The underside of a robot's disc-shaped head is to be closed by a ring that glows blue from LEDs. The head shell round it has an inside radius of 166 mm. The ring rests on the rim of the neck's cover, a level land between 96.2 and 99 mm radius, and touches nothing else. A 24 GHz radar looks down through it; the radar's lowest point is 4.3 mm above that land. The LEDs face down from a board between 46 and 80 mm radius, 6.7 mm above the land. Board and radar hang under a plate of 150 mm radius, 13.3 mm above the land. It carries only its own weight and is wiped now and then. The head shell is lifted off upward for service. Twenty a year are needed.

The ring must scatter light and let radar through, which rules out metal. Opal acrylic does both, and a flat ring can be laser-cut from sheet with clean edges.

The LEDs between 46 and 80 mm radius cannot light the whole ring alone. Their board ends 14 mm short of its inner edge and 3.7 mm above its top, so direct light meets the outer edge at only 2.5 degrees: the ring would be bright at its hole and nearly dark at its rim. The light board's designer is therefore asked for a second board over the ring: 1 mm thick, from 101 to 160 mm radius, bonded flat under the plate, with LEDs about 12 mm apart over its whole width. It reaches 10 mm past the plate's edge and still clears the shell as that lifts off. Its LEDs are about 8.5 mm above the ring, and the last row, at 157 mm radius, is 8.5 mm short of the outer edge, so direct light arrives there at 45 degrees. The board leaves room for the radar, for the radar's lead and for the screw ends under the plate. A patch of about 68 by 28 mm under the radar and its screw flange stays dimmer, and its middle nearly dark, as the radar leaves only 1.3 mm there for light to enter.

Thickness is limited by the radar. At 3 mm there is 1.3 mm of air below it. The ring hangs out 66 mm from its seat, and as a plain cantilever of that length it sags about 0.01 mm under its own weight, so it looks level.

The outside radius is 165.5 mm, 0.5 mm inside the shell, so the shell lifts off without scraping. The inside radius is 94 mm, a little smaller than the land on the neck's cover, so the whole land can take adhesive. There are no holes or screws to show in the lit face.

The model, in OpenSCAD:

```openscad
// Diffuser.

$fn = 360;

SKIN = 1.52;
HEAD_R = 167.5;
DIFFUSER_T = 3;
DIFFUSER_IN = 94;

eps = 0.01;

outside = 2 * (HEAD_R - SKIN) - 1;
inside = 2 * DIFFUSER_IN;
length = DIFFUSER_T;

difference() {
    cylinder(d = outside, h = length);
    translate([0, 0, -eps])
        cylinder(d = inside, h = length + 2 * eps);
}
```
